The last wheel of a three-stage reducer turns the main shaft of a side-brush module.

Requirements, with heights from the module's underside:
- Fixed for good to a 4 mm steel shaft, knurled from z 23 to 31. A 6 mm shaft collar ends at z 22; the shaft starts to narrow at z 31.6.
- Driven 3 to 1 by an acetal wheel of 14 teeth, module 0.5, 20°, shift +0.3, 14 mm away. Its teeth are free from z 26.1 to 31.4.
- On that same axis a wheel of 10.35 mm tip radius turns at z 21.2 to 24.1.
- Chamber: 23 mm across, ceiling at z 32.
- 336 rpm; 0.31 N m at a stall, in either direction.
- 1,000,000 a year, in grease.

Three times 14 gives 42 teeth, shifted -0.3 to keep the 14 mm centres. The stall load is 307 / 10.5 = 29 N, spread over teeth 4.8 mm wide. PA6 suits the acetal driver and is tough enough to be pressed over a knurl; at this volume it is injection moulded.

The teeth sit at z 26.5 to 31.3, above the neighbour's large wheel. That wheel reaches to 3.65 mm from this axis, so the hub below the teeth is only 6.6 mm across. The hub runs down to the shaft's collar, which sets the height, and up to z 31.6. This gives a 9.6 mm bore that covers the whole knurl. The bore is 3.96 mm, 0.04 mm under the shaft, with a lead-in at the foot.

Ring recesses 1.6 mm deep in both faces leave a central 1.6 mm web and a 1.4 mm rim. Being alike on both sides, they keep the wheel from dishing as it cools.

The model, in build123d:

```python
"""Pivot gear."""

import functools
import math
from build123d import *

DRAFT = 0.6
MODULE = 0.5
PRESSURE_ANGLE = 20
BACKLASH = 0.1
SHIFT = 0.3
PIVOT_TEETH = 42
PIVOT_GEAR_Z = (22, 26.5, 31.3)  # foot of the hub, foot and top of the teeth


def polar(r, angle, about=(0, 0)):
    return (about[0] + r * math.cos(math.radians(angle)), about[1] + r * math.sin(math.radians(angle)))


PIVOT = (0, 0)
SHAFT_D = 4
SHAFT_NECK_Z = 31.6
BUSH_PRESS = 0.04


def rod(d, z0, z1, at=PIVOT, mode=Mode.ADD):
    """A plain round between two heights."""
    with Locations((*at, (z0 + z1) / 2)):
        Cylinder(d / 2, abs(z1 - z0), mode=mode)


def boss(d, z0, z1, at=PIVOT, mode=Mode.ADD, draft=DRAFT):
    """A drafted round, d across at z0, that narrows toward z1."""
    radii = (d / 2, d / 2 - abs(z1 - z0) * math.tan(math.radians(draft)))
    with Locations((*at, (z0 + z1) / 2)):
        Cone(*(radii if z1 > z0 else radii[::-1]), abs(z1 - z0), mode=mode)


def seat(d, z0, z1, at=PIVOT, lead=0.3):
    """A hole with a lead-in at its mouth, z0."""
    rod(d, z0, z1, at, Mode.SUBTRACT)
    boss(d + 2 * lead, z0, z0 + math.copysign(lead, z1 - z0), at, Mode.SUBTRACT, 45)


def drawn(sketch, z0, z1, lean=DRAFT):
    """The sketch extruded from z0, narrowing toward z1."""
    floor = Plane(origin=(0, 0, z0), z_dir=(0, 0, math.copysign(1, z1 - z0)))
    solids = extrude(Pos(0, 0, z0) * sketch, abs(z1 - z0), dir=floor.z_dir, mode=Mode.PRIVATE).solids()
    return [solid.draft(solid.faces().filter_by(lambda f: abs(f.normal_at().Z) < 0.5), floor, lean) if lean else solid for solid in solids]


def pad(sketch, z0, z1, draft=DRAFT, mode=Mode.ADD):
    add(drawn(sketch, z0, z1, draft), mode=mode)


def polygon(points):
    with BuildSketch() as plan:
        with BuildLine():
            Polyline(*points, close=True)
        make_face()
    return plan.sketch


def turned(profile, at=PIVOT, mode=Mode.ADD):
    """A profile of (radius, z) revolved about an upright axis."""
    with BuildSketch(Plane(origin=(*at, 0), x_dir=(1, 0, 0), z_dir=(0, -1, 0))) as section:
        add(polygon(profile))
    revolve(section.sketch, Axis((*at, 0), (0, 0, 1)), mode=mode)


def ring(r0, r1, z0, z1, at=PIVOT, mode=Mode.ADD):
    """A drafted ring that thins from z0 toward z1."""
    lean = abs(z1 - z0) * math.tan(math.radians(DRAFT))
    turned([(r0, z0), (r1, z0), (r1 - lean, z1), (r0 + lean, z1)], at, mode)


@functools.cache
def teeth(count, shift=0.0, module=MODULE):
    """An involute wheel with rounded roots and a tooth on +x."""
    pitch_r, pressure = module * count / 2, math.radians(PRESSURE_ANGLE)
    base_r, tip_r, root_r = pitch_r * math.cos(pressure), pitch_r + module * (1 + shift), pitch_r - module * (1.25 - shift)
    thick = module * (math.pi / 2 + 2 * shift * math.tan(pressure) - BACKLASH / MODULE / 2)

    def half(r):
        roll = math.acos(min(base_r / r, 1))
        return math.degrees(thick / (2 * pitch_r) + math.tan(pressure) - pressure - math.tan(roll) + roll)

    foot_r = max(base_r, root_r + 0.3 * module)
    flank = (foot_r, 0.6 * foot_r + 0.4 * tip_r, tip_r)
    with BuildSketch() as plan:
        with BuildLine():
            for k in range(count):
                a, step = 360 * k / count, 360 / count
                for side in (-1, 1):
                    ThreePointArc(*[polar(r, a + side * half(r)) for r in flank])
                Line(polar(tip_r, a - half(tip_r)), polar(tip_r, a + half(tip_r)))
                ThreePointArc(polar(foot_r, a + half(foot_r)), polar(root_r, a + step / 2), polar(foot_r, a + step - half(foot_r)))
        make_face()
    return plan.sketch


hub, foot, top = PIVOT_GEAR_Z
with BuildPart() as gear:
    pad(teeth(PIVOT_TEETH, -SHIFT), foot, top, 0)
    ring(3.6, 8.3, top, top - 1.6, mode=Mode.SUBTRACT)
    ring(3.6, 8.3, foot, foot + 1.6, mode=Mode.SUBTRACT)
    boss(6.6, foot, hub)
    rod(6.6, top, SHAFT_NECK_Z)
    seat(SHAFT_D - BUSH_PRESS, hub, SHAFT_NECK_Z)

result = gear.part
```
